- Insulates eight coils from one end of a stepper's iron core and carries a terminal board.
- Datum: the core's end face, z = 0, z away from the iron.
- Core: eight slots between octagons 14.5 and 18.75 mm from the axis to the flats, with poles 3.6 mm wide and 1.4 mm slot mouths toward the rotor.
- Coils: 0.35 mm wire, built up 3 mm, wound in place after this part is fitted. No wire may reach the rotor. Wires also cross from coil to coil.
- Terminal board: 1 mm thick, near face at z = 5.4, with 1.4 mm holes at radius 18.6 mm and 22.5°, 67.5°, 112.5° and 157.5°. Behind it is 1.1 mm of room.
- Plugging by hand loads the board with up to 30 N in its own plane.
- Windings reach 130 °C.
- 2,000 a year.

Heat and thin walls settle the material: PA6 with 30% glass, injection moulded. Liners reach 6 mm into the slots with 0.1 mm of play. Their walls taper from 0.97 to 0.87 mm, which the material still fills, and their tips are chamfered to find the slots. Openings of 1.8 mm line up with the slot mouths so that the wire can enter.

On the face, an outer wall 4 mm high and an inner one 5.2 mm high hold the coil heads. The inner wall is taller than the 3.97 mm winding, so it keeps loose turns off the rotor. Four plain posts guide the crossing wires.

Four pillars, 2.4 mm at the root, grow from the outer wall's corners and carry the board at z = 5.4. Each takes 7.5 N, 1.9 mm above the wall's top, which is about 11 MPa there and 14 MPa at the root of its stud. Their 1.4 mm studs pass through the board and are heat-staked into heads 2.2 mm wide and 0.7 mm high, which leaves 0.4 mm behind them.

The model, in build123d:

```python
"""Rear former."""

import math
from build123d import *

LEAD_IN = 0.3
POLES = 8
POLE_W = 3.6
SHOE, YOKE = 14.5, 18.75  # from the axis to the back of the pole shoes and to the yoke
FORMER_WALL, FORMER_PLAY, FORMER_DRAFT = 0.97, 0.1, 0.5  # the liners taper to 0.87, which glass-filled nylon fills
FORMER_H, LINER_L, FORMER_MOUTH = 4, 6, 1.8
CORNERS = [360 / POLES * (k + 0.5) for k in range(POLES)]  # angles of the slots' middles
POST_D, POST_R, POST_H = 1.6, 19.3, 5.4  # guide the wire from coil to coil
PILLAR_D, PILLAR_R, PILLARS = 2.4, 18.6, 4  # on the rear former, in place of the upper posts: they carry the terminal board
STUD_D, STUD_HEAD_D, STUD_HEAD_H = 1.4, 2.2, 0.7  # heat-staked over the board
GUARD_H = 5.2  # the inner wall keeps the wire off the rotor
TERMINAL_T = 1
ON_BASE = (Align.CENTER, Align.CENTER, Align.MIN)


def slope(degrees):
    return math.tan(math.radians(degrees))


def polar(radius, degrees):
    return radius * math.cos(math.radians(degrees)), radius * math.sin(math.radians(degrees))


def octagon(apothem):
    with BuildSketch() as outline:
        RegularPolygon(apothem, POLES, major_radius=False, rotation=180 / POLES)
    return outline.sketch


def slots(inset):
    """The eight winding slots, drawn in from the iron by inset."""
    with BuildSketch() as outline:
        add(octagon(YOKE - inset))
        add(octagon(SHOE + inset), mode=Mode.SUBTRACT)
        with PolarLocations(YOKE, POLES):
            Rectangle(YOKE, POLE_W + 2 * inset, mode=Mode.SUBTRACT)
    return outline.sketch


def former_shell(posts):
    """Lies on the stack's end face at z = 0; its liners reach down into the slots."""
    wall = FORMER_PLAY + FORMER_WALL
    with BuildPart() as former:
        extrude(octagon(YOKE), FORMER_H, taper=FORMER_DRAFT)
        extrude(octagon(SHOE + wall), GUARD_H)
        extrude(Pos(0, 0, GUARD_H) * octagon(SHOE + GUARD_H * slope(FORMER_DRAFT)), -GUARD_H, taper=FORMER_DRAFT, mode=Mode.SUBTRACT)
        with BuildSketch(Plane.XY.offset(FORMER_WALL)):
            add(octagon(YOKE - wall))
            add(octagon(SHOE + wall), mode=Mode.SUBTRACT)
        extrude(amount=FORMER_H, mode=Mode.SUBTRACT)
        extrude(slots(wall), FORMER_WALL, mode=Mode.SUBTRACT)
        extrude(slots(FORMER_PLAY), -LINER_L, taper=FORMER_DRAFT)
        chamfer(former.edges().group_by(Axis.Z)[0], LEAD_IN)
        extrude(Pos(0, 0, -LINER_L) * slots(wall - LINER_L * slope(FORMER_DRAFT)), LINER_L, taper=FORMER_DRAFT, mode=Mode.SUBTRACT)
        for end in (GUARD_H, -LINER_L):
            with BuildSketch(Plane.XY.offset(end)):
                with PolarLocations(SHOE + wall, POLES, start_angle=180 / POLES):
                    Rectangle(4 * wall, FORMER_MOUTH + 2 * abs(end) * slope(FORMER_DRAFT))
            extrude(amount=-end, taper=FORMER_DRAFT, mode=Mode.SUBTRACT)
        with Locations(*[polar(POST_R, angle) for angle in posts]):
            Cone(POST_D / 2, POST_D / 2 - POST_H * slope(2 * FORMER_DRAFT), POST_H, align=ON_BASE)
    return former.part


def studs():
    return [polar(PILLAR_R, angle) for angle in CORNERS[:PILLARS]]


def former_with_pillars():
    with BuildPart() as former:
        add(former_shell(CORNERS[PILLARS:]))
        with Locations(*studs()):
            Cone(PILLAR_D / 2, PILLAR_D / 2 - POST_H * slope(FORMER_DRAFT), POST_H, align=ON_BASE)
    return former.part


def staked_stud():
    """As set: it fills the board's hole, and its head draws the board onto the pillar."""
    with BuildPart() as stud:
        Cylinder(STUD_D / 2, TERMINAL_T, align=ON_BASE)
        with Locations((0, 0, TERMINAL_T)):
            Cylinder(STUD_HEAD_D / 2, STUD_HEAD_H, align=ON_BASE)
        fillet(stud.edges().group_by(Axis.Z)[-1], STUD_HEAD_H / 2)
    return stud.part


stud = staked_stud()
with BuildPart() as former:
    add(former_with_pillars())
    with Locations(*[(x, y, POST_H) for x, y in studs()]):
        add(stud)

result = former.part
```
